- Holds a prosthetic hand of about 500 g upright on a bench, and brings in its supply. Indoors, dry; 10 a year.
- Datum: the flat underside of the hand's wrist disc, 50 mm across. A pilot of 20.9 mm stands 3 mm down from it.
- Three clearance holes go through the disc on a radius of 13.4 mm, at 0, 120 and 240°. Above them, from 3 to 9 mm over the datum, are M3 threads.
- A plug of 4 × 12 mm hangs 5.5 mm below the datum, its middle 3.4 mm off the axis. Its leads need a loop, so that the plug can be pulled out below the hand.
- Panel socket GX16: thread 16 mm, 11.5 mm long; flange 19 mm across and 2.5 mm thick behind the panel; pins 12 mm back; nut 18 mm across flats.
- The foot, with the socket, stays within 75 mm across.

The hand needs a broad foot, a narrow neck and a hollow for the leads, all round one axis. So I turn the stand from acetal bar: 64 mm across at the foot, 33 mm at the neck, 36 mm high.

A recess of 21 mm, 3.5 mm deep, centres the disc's pilot. Below it a bore of 18 mm passes the plug and opens into a room 42 mm wide and 20 mm high, where the leads can loop. The room's flat roof also seats the three M3 screws, which leaves 16 mm of acetal under each head.

The socket needs a flat panel, so the mill cuts a bay from inside and one from outside and leaves a wall of 3 mm. The sunk wall lets the socket stand out only 2.5 mm past the foot. Its axis is 10.6 mm up, because the nut's corners reach 10.4 mm. The flange then rises to 20.1 mm, so a groove in the roof, up to 21.2 mm, lets it pass.

The model, in build123d:

```python
"""Stand. z = 0 is the underside of the foot; the brief's datum, the underside of the wrist disc, lies at z = 36."""

import math
from functools import cache
from build123d import *

SCREWS = {1.6: (3, 1.6, 1.5, 0.35, 1.8, 3.4), 2: (3.8, 2, 1.5, 0.4, 2.2, 4.3), 2.5: (4.5, 2.5, 2, 0.45, 2.8, 5), 3: (5.5, 3, 2.5, 0.5, 3.4, 6.2)}
LEAD_IN = 0.3
FAR = 60  # past any face of a piece
STAND_D, STAND_H, STAND_ROUND = 64, 25, 5
NECK_D, NECK_Z, NECK_BORE = 33, 27, 18
STAND_ROOM_D, STAND_ROOM_H = 42, 20
SOCKET_X = 2
SOCKET_Z = 10.6
SOCKET_WALL = (23, 26)
SOCKET_HOLE = 16.2
SOCKET_BAY, SOCKET_BAY_R, SOCKET_BAY_H = (SOCKET_X - 14, SOCKET_X + 14), 3.5, 21.2
SOCKET_WAY = (SOCKET_X - 5, SOCKET_X + 5)  # a groove in the room's roof passes the socket's flange
DISC_Z = 36
DISC_PILOT_D, DISC_PILOT_H = 21, 3
STAND_SCREWS = [(13.4 * math.cos(math.radians(a)), 13.4 * math.sin(math.radians(a))) for a in (0, 120, 240)]  # through stand and disc into the wrist plate


def outline(*corners):
    """A closed outline through (u, v) or (u, v, corner radius)."""
    points = [c[:2] for c in corners]
    turning = sum(a[0] * b[1] - a[1] * b[0] for a, b in zip(points, points[1:] + points[:1]))
    with BuildSketch() as flat:
        Polygon(*(points if turning > 0 else points[::-1]), align=None)
        for u, v, radius in (c for c in corners if len(c) == 3):
            fillet(flat.vertices().sort_by_distance((u, v, 0))[0], radius)
    return flat.sketch


def oblong(u0, u1, v0, v1, radius=0):
    """A rectangle by its edges."""
    with BuildSketch() as flat:
        with Locations(((u0 + u1) / 2, (v0 + v1) / 2)):
            RectangleRounded(abs(u1 - u0), abs(v1 - v0), radius) if radius else Rectangle(abs(u1 - u0), abs(v1 - v0))
    return flat.sketch


def discs(d, *centres):
    with BuildSketch() as flat:
        with Locations(*(centres or [(0, 0)])):
            Circle(d / 2)
    return flat.sketch


def along_z(sketch, z0, z1, mode=Mode.ADD, on=Location()):
    plane = Plane(on).offset(z0)
    extrude(plane * sketch, z1 - z0, dir=plane.z_dir, mode=mode)


def turned(*profile, mode=Mode.ADD, on=Location()):
    """Revolves (radius, z) about z."""
    revolve(on * (Plane.XZ * outline(*profile)), Axis(on.position, Plane(on).z_dir), mode=mode)


def bore(at, way, *steps, on=Location()):
    """A hole from a point: each step is (diameter, depth)."""
    mouth = on * Location(Plane(at, z_dir=way))
    for d, depth in steps:
        along_z(discs(d), 0, depth, Mode.SUBTRACT, mouth)


DOWN = (0, 0, -1)
FORWARD = (0, -1, 0)
CUT = Mode.SUBTRACT
STAND_OUTSIDE = [(STAND_D / 2 - 0.5, 0), (STAND_D / 2, 0.5), (STAND_D / 2, STAND_H - 1, STAND_ROUND), (NECK_D / 2, NECK_Z), (NECK_D / 2, DISC_Z)]
STAND_SEAT = [(DISC_PILOT_D / 2 + LEAD_IN, DISC_Z), (DISC_PILOT_D / 2, DISC_Z - LEAD_IN), (DISC_PILOT_D / 2, DISC_Z - DISC_PILOT_H - 0.5), (NECK_BORE / 2, DISC_Z - DISC_PILOT_H - 0.5)]
STAND_ROOM = [(NECK_BORE / 2, STAND_ROOM_H), (STAND_ROOM_D / 2, STAND_ROOM_H), (STAND_ROOM_D / 2, 0)]


@cache
def make_stand():
    with BuildPart() as stand:
        turned(*STAND_OUTSIDE, *STAND_SEAT, *STAND_ROOM)
        for x, y in STAND_SCREWS:
            bore((x, y, DISC_Z), DOWN, (SCREWS[3][4], FAR))
        along_z(oblong(*SOCKET_BAY, 0, SOCKET_WALL[0], SOCKET_BAY_R), 0, STAND_ROOM_H, CUT)
        along_z(oblong(*SOCKET_WAY, 0, SOCKET_WALL[0], SOCKET_BAY_R), 0, SOCKET_BAY_H, CUT)
        along_z(oblong(*SOCKET_BAY, SOCKET_WALL[1], FAR, SOCKET_BAY_R), 0, SOCKET_BAY_H, CUT)
        bore((SOCKET_X, SOCKET_WALL[1], SOCKET_Z), FORWARD, (SOCKET_HOLE, SOCKET_WALL[1] - SOCKET_WALL[0] + 1))
    return stand.part


result = make_stand()
```
